The work tables of a paint robot stand on hollow steel beams. Each beam end must be closed against paint mist, and users fix masking film there.

- The beam is a box section, 160 × 120 mm outside, 5 mm wall, outer corners of 10 mm radius, sawn square.
- From the centre of the section, four M6 threads are needed at ±45 mm across the 120 mm width and ±65 mm along the 160 mm height. They take short button-head screws that hold the film.
- Nothing may stand out past the sides of the beam.
- The only load is the film and a hand pulling at it.
- Solvent paint and scraping; no edges that cut a hand.
- 1,200 a year.

The cap closes a steel tube for good, so I weld it on, and it is S235 like the beam. A flat plate does the job: laser-cut, then tapped and tumbled to take the edges off.

It measures 116 × 156 mm. That leaves a 2 mm ledge of beam wall all round, where the weld can lie without standing out past the sides. The plate still covers 3 mm of the 5 mm wall. The corners have 8 mm radius, so the ledge keeps its width round the beam's 10 mm corners.

At 3 mm thick, an M6 thread has three full turns. For screws that only hold film this is enough. The threads go right through into the hollow beam, where the screw ends are out of the way.

The part in CadQuery (millimetres):

```python
"""Beam cap."""

import cadquery as cq

BEAM_W = 120
BEAM_H = 160
BEAM_R = 10
CAP_T = 3
CAP_TAPS = [(x, y) for x in (-45, 45) for y in (-65, 65)]
CAP_TAP_D = 6

result = (
    cq.Workplane("XY")
    .rect(BEAM_W - 4, BEAM_H - 4)
    .extrude(CAP_T)
    .edges("|Z")
    .fillet(BEAM_R - 2)
    .faces(">Z")
    .workplane(origin=(0, 0, CAP_T))
    .pushPoints(CAP_TAPS)
    .hole(CAP_TAP_D)
)
```
